This is the fixed shaft on which a crawler's bottom roller turns. From the roller's middle, the same both ways: bronze bushes with a 50 mm bore run from 9 to 45 mm. A thrust collar with a 42 mm bore is pressed on from 45.25 to 66, and a seal cover with the same bore from 66 to 81.5. Frame plates stand from 82 to 102. Each has a slot 34.5 mm wide, open downward, with a 42 mm arch on top. Behind them is the frame's wall, through which an M16 bolt reaches 24 mm into the shaft.

The roller may take 49 kN upward with 20 kN sideways, which puts 32 kN on one end. The shaft must not turn. Oil has to be filled through it and reach the bushes and the seals beyond them. Yearly need: 2,400.

The weakest place is the step beside the bush. There 32 kN acts 47 mm from the plate's middle, 1.5 kNm on a 42 mm section, or about 210 MPa. That calls for quenched and tempered 42CrMo4, turned, with a 1.2 mm radius in the corner.

The journal is 49.8 mm and the seats 42.07, for a press fit. Beyond the seats the ends shrink to 41, so that collar and cover slip over them. Two flats, 34 across, enter the slots and stop the shaft turning, while its round crown bears on the arch.

A 10.5 mm drilling from one end meets a 5 mm cross hole at the middle. Its M12 plug lies behind the bolt's thread, where nothing can strike it. Flats 1 mm deep along the journal, facing square to the load, lead oil out to the seals.

The part in FreeCAD (millimetres):

```python
"""Bottom roller shaft. Z runs along it from the roller's middle, and the upward load acts along Y."""

import math
import FreeCAD as App
import Part
from FreeCAD import Vector

SEAT_PRESS = 0.07
BEAM_W = 220
WALL = 8
INSIDE = BEAM_W / 2 - WALL
SADDLE_T = 20


class Bearing:
    """The diameters inside a wheel."""
    def __init__(self, journal, seat, flats):
        self.journal = journal
        self.seat = seat  # of collar and cover on the shaft
        self.flats = flats  # across the shaft's ends


HEAVY = Bearing(journal=50, seat=42, flats=34)  # bottom rollers and idlers
JOURNAL_PLAY, END_FLOAT = 0.2, 0.5  # half of the play goes as the bush is pressed in
BUSH_END = 45
SHOULDER = BUSH_END + END_FLOAT / 2
SHOULDER_R = 1.2
OIL_HOLE_D = 10.5
OIL_END = -4
OIL_CROSS_D = 5
OIL_FLAT = 1
PLUG_D = 12
PLUG_L = 10
ROLLER_BOLT_D = 16
ROLLER_THREAD = 30
COVER_GAP = 0.5
SHAFT_GAP = 0.1  # at each end: the frame's walls are welded on gauge shafts, and the bolts draw them up


def outline(points):
    """A face through corners (x, z); a third number rounds that corner, which must be square."""
    corners = [Vector(p[0], 0, p[1]) for p in points]
    paths = []
    for i, p in enumerate(points):
        at = corners[i]
        if len(p) == 3:
            r = p[2]
            back = (corners[i - 1] - at).normalize()
            on = (corners[(i + 1) % len(corners)] - at).normalize()
            paths.append([at + back * r, at + (back + on) * (r * (1 - math.sqrt(0.5))), at + on * r])
        else:
            paths.append([at])
    edges = []
    for i, path in enumerate(paths):
        edges.append(Part.makeLine(paths[i - 1][-1], path[0]))
        if len(path) == 3:
            edges.append(Part.Arc(*path).toShape())
    return Part.Face(Part.Wire(edges))


def turned(points):
    """A half section of (radius, height) corners, revolved about Z."""
    return outline(points).revolve(Vector(0, 0, 0), Vector(0, 0, 1), 360)


def both_ends(points):
    """A half section from the middle outward, with its mirror image."""
    return points + [(p[0], -p[1], *p[2:]) for p in points[::-1]]


def shaft_end_d(bearing):
    """Beyond the seat a roller's shaft is slimmer, so that collar and cover slip over it."""
    return bearing.seat - 1


def shaft_outside(bearing, half, flats_from):
    """From the journal to one end: the shoulder, the seat that is pressed in, and a lead."""
    journal, seat, end = (bearing.journal - JOURNAL_PLAY) / 2, (bearing.seat + SEAT_PRESS) / 2, shaft_end_d(bearing) / 2
    lead = [(seat, flats_from - 3), (end, flats_from - 1), (end, half - 1), (end - 1, half)]
    return [(journal, SHOULDER - 1), (journal - 0.3, SHOULDER), (seat, SHOULDER, SHOULDER_R), *lead]


def drill_point(d):
    return d / 2 / math.tan(math.radians(70))


BOLT_DRILL_D, BOLT_DRILL_DEEP = 14, ROLLER_THREAD + 6


def plug_mouth(half):
    """In a roller the oil plug lies behind the bolt."""
    return half - BOLT_DRILL_DEEP


def make_shaft(bearing, half, flats_from):
    """The plugged drilling fills the oil room; two flats along the journal, facing square to the load, lead the oil to the seals and the air back."""
    plug_at, over = plug_mouth(half), bearing.journal
    shaft = turned(both_ends([(0, half)] + shaft_outside(bearing, half, flats_from)[::-1]))

    oil_flat = (bearing.journal - JOURNAL_PLAY) / 2 - OIL_FLAT
    for x in (oil_flat, -oil_flat - over):
        shaft = shaft.cut(Part.makeBox(over, over, 2 * half, Vector(x, -over / 2, -half)))

    hole = [(0, 0), (ROLLER_BOLT_D / 2, 0), (ROLLER_BOLT_D / 2, ROLLER_THREAD), (BOLT_DRILL_D / 2, ROLLER_THREAD), (BOLT_DRILL_D / 2, BOLT_DRILL_DEEP), (0, BOLT_DRILL_DEEP + drill_point(BOLT_DRILL_D))]
    flat = [(bearing.flats / 2, flats_from - COVER_GAP, 0.5), (over, flats_from - COVER_GAP), (over, half + 1), (bearing.flats / 2, half + 1)]
    for way in (1, -1):
        shaft = shaft.cut(turned([(r, way * (half - deep)) for r, deep in hole]))
        for hand in (1, -1):
            face = outline([(hand * p[0], way * p[1], *p[2:]) for p in flat])
            shaft = shaft.cut(face.translated(Vector(0, -over, 0)).extrude(Vector(0, 2 * over, 0)))

    shaft = shaft.cut(turned([(0, plug_at), (PLUG_D / 2, plug_at), (PLUG_D / 2, plug_at - 2 * PLUG_L), (OIL_HOLE_D / 2, plug_at - 2 * PLUG_L), (OIL_HOLE_D / 2, OIL_END), (0, OIL_END - drill_point(OIL_HOLE_D))]))
    shaft = shaft.cut(Part.makeCylinder(OIL_CROSS_D / 2, over, Vector(-over / 2, 0, 0), Vector(1, 0, 0)))
    return shaft.removeSplitter()


BOTTOM_SHAFT = (HEAVY, INSIDE - SHAFT_GAP, INSIDE - SADDLE_T)

result = make_shaft(*BOTTOM_SHAFT)
Part.show(result)
```
